The first pinion of a servo's gear train sits on a ground 1.5 mm motor shaft. Measured from the motor's front face, the motor's boss ends at 1.2 mm and the shaft at 3.3 mm. The pinion drives a plastic wheel of 51 teeth, module 0.3, pressure angle 20°, profile shift -0.4, whose axis is 9.0 mm away and whose teeth lie between 1.8 and 2.6 mm. Motor and pinion are pushed together into a fixed bore of 4.0 mm, and the teeth must slip into mesh endwise if the wheel is already there. It passes 2.6 mN m at stall and runs at about 12,800 rpm in grease. Yearly need: 100,000.

Centres of 9.0 mm at module 0.3 make 60 teeth in all, so the pinion gets nine. At that count the teeth would be badly undercut; a shift of +0.4 reduces this and matches the wheel. The tips come to 3.54 mm, which leaves 0.23 mm a side in the 4.0 mm bore.

The tooth load is small, 2.6 / 1.35 = 1.9 N, but the wall between bore and tooth root is only 0.36 mm and has to hold a press fit. That calls for metal. Free-cutting brass is turned from bar, drilled and reamed to 1.48 mm, and the teeth are hobbed on that bore so that they run true to it.

The length of 1.9 mm starts 0.2 mm clear of the boss and ends flush with the shaft. A 0.25 mm chamfer on top leads the teeth into mesh, and a small countersink below leads in the shaft.

The model, in OpenSCAD:

```openscad
// Motor pinion. z = 0 is its underside, 1.4 mm from the motor's front face.

$fn = 96;
eps = 0.01;

mesh_1 = [0.3, 9, 51, 0.4, 20, 1.0, 0.08];  // the finest hob is module 0.3, so not 10:62 of module 0.25
root_height = 0.45;  // of the teeth's round roots, in widths of the tooth gap at its narrowest
motor_shaft_d = 1.5;
pinion_l = 1.9;
pinion_press = 0.02;
pinion_chamfer = 0.25;
pinion_lead_in = 0.12;
pinion_d = mesh_1[0] * (mesh_1[1] + 2 + 2 * mesh_1[3]);

flank_steps = 6;  // between two points of a flank
root_steps = 24;

function polar(r, angle) = r * [cos(angle), sin(angle)];
function turned(p, angle) = [p.x * cos(angle) - p.y * sin(angle), p.x * sin(angle) + p.y * cos(angle)];
function involute(angle) = tan(angle) * 180 / PI - angle;

// A smooth cubic curve through points p, with the distance t along their chords as its parameter.
function distance(p, i) = i == 0 ? 0 : distance(p, i - 1) + norm(p[i] - p[i - 1]);
function slope(p, t, a, b) = (p[b] - p[a]) / (t[b] - t[a]);

// The slope at end a of the cubic through the four points from there, in steps of s.
function end_slope(p, t, a, s) =
    let (b = a + s, c = a + 2 * s, d = a + 3 * s,
         ab = slope(p, t, a, b), bc = slope(p, t, b, c), cd = slope(p, t, c, d),
         abc = (bc - ab) / (t[c] - t[a]),
         bcd = (cd - bc) / (t[d] - t[b]),
         abcd = (bcd - abc) / (t[d] - t[a]))
    ab + (t[a] - t[b]) * (abc + (t[a] - t[c]) * abcd);

// Evens out the curvature on both sides of each inner point.
function relaxed(p, t, v, rounds = 40) =
    rounds == 0 ? v :
    relaxed(p, t, [
        for (i = [0 : len(p) - 1])
            if (i == 0 || i == len(p) - 1) v[i]
            else
                let (before = t[i] - t[i - 1], after = t[i + 1] - t[i])
                (3 * (after * slope(p, t, i - 1, i) + before * slope(p, t, i, i + 1))
                    - after * v[i - 1] - before * v[i + 1]) / (2 * (before + after))
    ], rounds - 1);

function spline_slopes(p, t) =
    let (last = len(p) - 1)
    relaxed(p, t, [
        for (i = [0 : last])
            i == 0 ? end_slope(p, t, 0, 1) : i == last ? end_slope(p, t, last, -1) : [0, 0]
    ]);

function spline(p, t, v) = [
    for (i = [0 : len(p) - 2], k = [0 : flank_steps - 1])
        let (s = k / flank_steps, h = t[i + 1] - t[i])
        p[i] * (1 + 2 * s) * pow(1 - s, 2) + p[i + 1] * s * s * (3 - 2 * s)
            + h * (v[i] * s * pow(1 - s, 2) - v[i + 1] * s * s * (1 - s)),
    p[len(p) - 1]
];

// Involute spur teeth with round roots, tangent to the flanks. A tooth points along +x.
module gear_sketch(mod, teeth, shift, pressure_angle, addendum) {
    pitch_r = mod * teeth / 2;
    base_r = pitch_r * cos(pressure_angle);
    tip_r = pitch_r + mod * (addendum + shift);
    root_r = pitch_r - mod * (1.25 - shift);
    half_tooth = (90 + 2 * shift * tan(pressure_angle) * 180 / PI) / teeth + involute(pressure_angle);
    low_r = max(base_r, root_r);
    gap = 2 * low_r * (180 / teeth - half_tooth + involute(acos(base_r / low_r))) * PI / 180;
    foot_r = root_r + root_height * gap;
    start_r = max(base_r, foot_r);
    radii = [for (k = [0 : 4]) start_r + (tip_r - start_r) * pow(k / 4, 1.5)];
    flank = [for (r = radii) polar(r, involute(acos(base_r / r)) - half_tooth)];
    foot = polar(foot_r, involute(acos(base_r / start_r)) - half_tooth);
    points = start_r - foot_r > mod / 20 ? concat([foot], flank) : flank;
    step = 360 / teeth;

    t = [for (i = [0 : len(points) - 1]) distance(points, i)];
    slopes = spline_slopes(points, t);
    rising = spline(points, t, slopes);
    falling = [for (i = [len(rising) - 1 : -1 : 0]) [rising[i].x, -rising[i].y]];

    // the round root before the tooth, centred on the middle of the gap
    gap_axis = polar(1, -step / 2);
    centre = gap_axis * (points[0] * slopes[0]) / (gap_axis * slopes[0]);
    round_r = norm(points[0] - centre);
    half_arc = acos((centre - points[0]) * gap_axis / round_r);
    root = [
        for (k = [1 : root_steps - 1])
            centre + polar(round_r, 180 - step / 2 + half_arc * (1 - 2 * k / root_steps))
    ];

    tooth = concat(root, rising, falling);
    polygon([for (k = [0 : teeth - 1], p = tooth) turned(p, k * step)]);
}

module pinion_sketch(mesh) {
    gear_sketch(mesh[0], mesh[1], mesh[3], mesh[4], mesh[5]);
}

module pinion() {
    bore_r = (motor_shaft_d - pinion_press) / 2;
    sink_r = (motor_shaft_d + pinion_lead_in) / 2;
    top_r = pinion_d / 2 - pinion_chamfer;

    difference() {
        intersection() {
            linear_extrude(pinion_l) pinion_sketch(mesh_1);
            cylinder(h = pinion_l, r1 = top_r + pinion_l, r2 = top_r);  // leads the teeth into mesh
        }
        translate([0, 0, -eps]) {
            cylinder(h = pinion_l + 2 * eps, r = bore_r);
            cylinder(h = sink_r + eps, r1 = sink_r + eps, r2 = 0);
        }
    }
}

pinion();
```
